Two shafts of a small gearbox would bend under tooth load if held at one end only. This part holds their outer ends.

- Datum: the countershaft's axis, at the end faces of two pillars; x across, y up, in mm.
- Both shafts are 8 mm and run in flanged bushes of 10 mm outside, 5.5 long with a 1 mm flange on the gear side. Axes: countershaft 0, 0; motor shaft 6.5, 28.3.
- Pillars: M3 threads at -11.9, 35.2 and 25.1, -13.3. Dowels of 3 mm at -11.9, 28.2 and 25.1, -6.8.
- A 41 mm gear turns on the countershaft, 1.2 mm inside the datum plane.
- Outward, another gear's stub ends 4.9 mm from that plane.
- The hull's floor lies 20 mm below the countershaft.
- Load: up to 750 N at the countershaft, 500 N at the motor shaft.
- 200 a year.

The space allows only a flat plate. It is 4 mm thick, which leaves 0.9 mm to the stub outside, so its two M3 screws are countersunk from that side.

Both bush seats are 10 mm bores right through, with a small lead-in for pressing. At 750 N the pressure on the countershaft's seat is 750 / (10 x 4) = 19 MPa, which 6061 carries easily. The bushes' flanges keep the gears off the plate.

What matters is position: the bores must line up with bearings on the far side of the gears. I therefore mill the bores and the two 3 mm dowel holes in one clamping. The dowels are 51 mm apart and locate the plate, and the screws only hold it. Two round holes on two pins are tight to fit, so some plates may need easing; more play would come off the shafts' alignment.

The outline is a seven-sided plate round the holes, with corners of 3 mm radius, and ends 2.7 mm above the floor.

CAD program (build123d, mm):

```python
"""Gear cheek. Carries the outer ends of the motor's shaft and of the countershaft.

The origin is not the brief's datum: the countershaft's axis lies at x = 33.4, y = -6.2 and the pillars' end faces at z = -40.5.
X and Y point as in the brief, and -Z points outward.
"""

import math
from build123d import *

CLEAR = {3: 3.4, 4: 4.5, 5: 5.5, 6: 6.6}  # clearance holes, ISO 273
SUNK_HEAD = 2.24  # head of an ISO 10642 screw, in diameters
LEAD_IN = 0.3  # at the mouth of a pin's hole


def polar(r, degrees):
    return r * math.cos(math.radians(degrees)), r * math.sin(math.radians(degrees))


MODULE = 1
FLIP_PINION_TEETH, COUNTER_GEAR_TEETH, COUNTER_TEETH, FLIP_GEAR_TEETH = 19, 39, 17, 51  # two stages, 6.16 to 1
COUNTER_AT = polar(MODULE * (COUNTER_TEETH + FLIP_GEAR_TEETH) / 2, -10.5)
FLIP_MOTOR_AT = tuple(a + b for a, b in zip(COUNTER_AT, polar(MODULE * (FLIP_PINION_TEETH + COUNTER_GEAR_TEETH) / 2, 77)))
CHEEK_Z, CHEEK_T, CHEEK_BUSH = -40.5, 4, (8, 10, 5.5, 15, 1)  # ISO 3547 flanged bush: bore, outside, length and flange
PILLAR_SCREWS = [(21.5, 29), (58.5, -19.5)]
PILLAR_DOWELS = [(21.5, 22), (58.5, -13)]
DOWEL_D = 3


def chamfered(steps, inward):
    """Points (diameter, z) of a turned outline. A third number chamfers that corner; inward is -1 outside and 1 in a bore."""
    points = []
    for k, (d, z, *c) in enumerate(steps):
        if not c:
            points.append((d, z))
        elif k + 1 < len(steps) and steps[k + 1][0] == d:
            points += [(d + 2 * inward * c[0], z), (d, z + c[0])]
        else:
            points += [(d, z - c[0]), (d + 2 * inward * c[0], z)]
    return points


def turned(outside, inside=None, grooves=()):
    """A turned body about Z. grooves: (diameter, z, width) on the outside."""
    outer = chamfered(outside, -1)
    inner = chamfered(inside, 1) if inside else [(0, outer[0][1]), (0, outer[-1][1])]
    with BuildPart() as body:
        with BuildSketch(Plane.XZ) as section:
            Polygon(*[(d / 2, z) for d, z in outer + inner[::-1]], align=None)
            for d, z, w in grooves:
                with Locations((d / 2, z)):
                    Rectangle(d, w, align=(Align.MIN, Align.MIN), mode=Mode.SUBTRACT)
        revolve(section.sketch, Axis.Z)
    return body.part


def sunk(d, extra=0):
    """The countersink and clearance hole of an ISO 10642 screw, as a body below z = 0."""
    head = SUNK_HEAD * d + 2 * extra
    return turned([(CLEAR[d], -30), (CLEAR[d], extra - (head - CLEAR[d]) / 2), (head, extra)])


def pin_hole(d, depth, extra=0):
    """With its lead-in, as a body below z = 0."""
    return turned([(d, -depth), (d, -LEAD_IN), (d + 2 * (LEAD_IN + extra), extra)])


sink, seat = sunk(3), pin_hole(CHEEK_BUSH[1], CHEEK_T)
(x0, y0), (x1, y1), edge = PILLAR_SCREWS[0], PILLAR_SCREWS[1], 4
right, left = FLIP_MOTOR_AT[0] + 9, COUNTER_AT[0] - 9
with BuildPart() as cheek:
    with BuildSketch(Plane.XY.offset(CHEEK_Z)) as plan:
        Polygon((x0 - edge, y0 + edge), (x0 - edge, y0 - 10), (left, COUNTER_AT[1] - 7), (x1, y1 - edge), (x1 + edge, y1 - edge), (x1 + edge, y1 + 9), (right, y0 + edge), align=None)
        fillet(plan.vertices(), 3)
        with Locations(*PILLAR_DOWELS):
            Circle(DOWEL_D / 2, mode=Mode.SUBTRACT)
    extrude(amount=-CHEEK_T)
    with Locations((*FLIP_MOTOR_AT, CHEEK_Z), (*COUNTER_AT, CHEEK_Z)):
        add(seat, mode=Mode.SUBTRACT)
    with Locations(*[Location((*at, CHEEK_Z - CHEEK_T), (180, 0, 0)) for at in PILLAR_SCREWS]):
        add(sink, mode=Mode.SUBTRACT)

result = cheek.part
```
